Two of these bring a hydraulic valve's spool back to its middle, one at each end.

- Datum: the body's shoulder, square to the spool's axis. It starts at 12.8 mm diameter, round the mouth of a 12 mm bore.
- The spool has a 5 mm stem. At centre its 7.5 mm shoulder is level with the body's.
- A spring of 10 mm outside diameter and 1.1 mm wire presses from outside, with 26.5 N at centre and 33.5 N when shifted.
- The spool lifts the part 2.6 mm off the body and lets it return at every shift towards its end.
- Room: 15.8 mm diameter, ending 4.2 mm from the body's shoulder.
- Oil must pass freely between the bore and the spring's room while the part is seated.
- Mineral oil at up to 160 bar on all sides.
- 40,000 a year.

One flat face has to touch two shoulders, the body's and the spool's, so a flat stamping in DC01 steel does the job. At 40,000 a year a die that pierces and blanks at one stroke pays.

A round disc would cover the bore's mouth and shut the oil off. This one is a star: four arms, 3 mm wide and 14.5 mm across, reach 0.85 mm past the edge of the body's shoulder, and oil passes between them. The hub is 9.2 mm across between the arms, so the middle of the spring's wire, at 8.9 mm diameter, is supported all round.

The 5.5 mm hole clears the stem by 0.25 mm and still leaves a ring for the spool's 7.5 mm shoulder to push on.

At 1 mm thick, each arm carries 26.5 / 4 = 6.6 N on a 1.4 mm lever. Over a section modulus of 0.5 mm³ that is 19 MPa. When lifted, the washer stays 0.6 mm clear of the room's end.

The part in CadQuery (millimetres):

```python
"""Centring washer."""

import cadquery as cq

STAR_D, STAR_HUB, STAR_ARM, STAR_HOLE, STAR_T = 14.5, 10, 3, 5.5, 1


def star_outline():
    """Four arms bear on the body; oil passes between them."""
    arm = [(STAR_HUB / 2, -STAR_ARM / 2), (STAR_D / 2, -STAR_ARM / 2), (STAR_D / 2, STAR_ARM / 2), (STAR_HUB / 2, STAR_ARM / 2)]
    return [(c * x - s * y, s * x + c * y) for c, s in ((1, 0), (0, 1), (-1, 0), (0, -1)) for x, y in arm]


washer = (
    cq.Workplane("XY")
    .polyline(star_outline())
    .close()
    .extrude(STAR_T)
    .edges("|Z")
    .fillet(STAR_T / 2)
    .faces(">Z")
    .workplane(origin=(0, 0, STAR_T))
    .hole(STAR_HOLE)
)

result = washer
```
